- Clamps a lathe's tailstock, and in a second copy its steady rest, to the bed from below. 600 a year.
- Datum: the flat underside of the bed's two rails, midway between them. The rails are 100 mm apart and 34 mm thick.
- An M16 bolt comes down through the middle. Under the plate it has a self-locking nut, 24 across flats and 16 high, which sets the clamping height.
- The plate must stay square to the bed while it is loose and slid along.
- It enters at the bed's end through an opening 27 mm high and 164 mm wide under the rails, with nut and bolt in place. In one stretch the slot below the rails is only 18.2 mm high, except for the middle 100 mm, which is deeper.
- Pull: 10 kN, to hold 3 kN of drilling thrust by friction.
- Chips and coolant.

The plate is a short beam: the bolt pulls up in the middle and the rails press down at both ends. It is milled from C45, 56 x 150 mm, so about 25 mm bear on each rail. Below the rails it is 16 mm thick. At 18 mm it would pass the shallow slot only while it is held up against the rails. The play would be 0.2 mm, and a loose plate hangs lower than that after a tenth of a turn of an M16 nut, so it would strike the step where the shallow stretch begins. At 16 mm the play is 2.2 mm, a full turn of the nut.

An 8 mm high tenon, 98 mm wide, runs between the rails with 1 mm of play on each side. It keeps the loose plate square and also stiffens the middle.

Nut and plate together would be 32 mm high and would not pass the 27 mm opening. So the nut is sunk 8 mm into a 36 mm recess, which brings the height down to 24 mm.

The weakest section is at the bolt. With each rail's 5 kN taken 62.5 mm out, the moment is 312 N m. After hole and recess the section still carries it at about 130 N/mm², which C45 bears well.

CAD program (build123d, mm):

```python
"""Clamp plate."""

from functools import cache
from build123d import *

RIGHT = (1, 0, 0)
REAR = (0, 1, 0)
UP = (0, 0, 1)
ADD, CUT = Mode.ADD, Mode.SUBTRACT


def about(middle, size):
    return middle - size / 2, middle + size / 2


def size(span):
    return span[1] - span[0]


CLEAR = {3: 3.4, 4: 4.5, 5: 5.5, 6: 6.6, 8: 9, 10: 11, 12: 13.5, 16: 17.5}
THROAT_HALF = 50
CLAMP_T = 16  # passes the shallow slot with the nut a full turn loose
CLAMP_TENON = 8
CLAMP_NUT_SUNK = 8


def plane(axis, at):
    return {"x": Plane.YZ.offset(at), "y": Plane.XZ.offset(-at), "z": Plane.XY.offset(at)}[axis]


def outline(points):
    """A polygon; a third number rounds that corner."""
    with BuildSketch() as sketch:
        Polygon(*[p[:2] for p in points], align=None)
        for u, v, radius in (p for p in points if len(p) == 3):
            fillet(sketch.vertices().sort_by_distance((u, v, 0))[0], radius)
    return sketch.sketch


def push(sketch, axis, span, mode=ADD):
    extrude(plane(axis, min(span)) * sketch, amount=abs(size(span)), dir={"x": RIGHT, "y": REAR, "z": UP}[axis], mode=mode)


def prism(axis, span, points, mode=ADD):
    push(outline(points), axis, span, mode)


def pad(axis, span, us, vs, radius=0, mode=ADD):
    prism(axis, span, corners(us, vs, radius), mode)


def corners(us, vs, radius=0):
    return [(u, v, radius) if radius else (u, v) for u, v in ((us[0], vs[0]), (us[1], vs[0]), (us[1], vs[1]), (us[0], vs[1]))]


def block(xs, ys, zs, mode=ADD):
    pad("z", zs, xs, ys, mode=mode)


def boss(axis, span, spots, d, mode=ADD):
    with BuildSketch() as sketch:
        with Locations(*spots):
            Circle(d / 2)
    push(sketch.sketch, axis, span, mode)


def drill(axis, span, spots, d):
    boss(axis, span, spots, d, CUT)


AXIS = [(0, 0)]


@cache
def make_clamp_plate():  # its tenon runs between the shears, and the nut under it sets where the clamp bites
    with BuildPart() as plate:
        block(about(0, 56), about(0, 2 * THROAT_HALF - 2), (0, CLAMP_TENON))
        pad("z", (-CLAMP_T, 0), about(0, 56), about(0, 150), 6)
        drill("z", (-CLAMP_T, CLAMP_TENON), AXIS, CLEAR[16])
        drill("z", (-CLAMP_T, CLAMP_NUT_SUNK - CLAMP_T), AXIS, 36)
    return plate.part


result = make_clamp_plate()
```
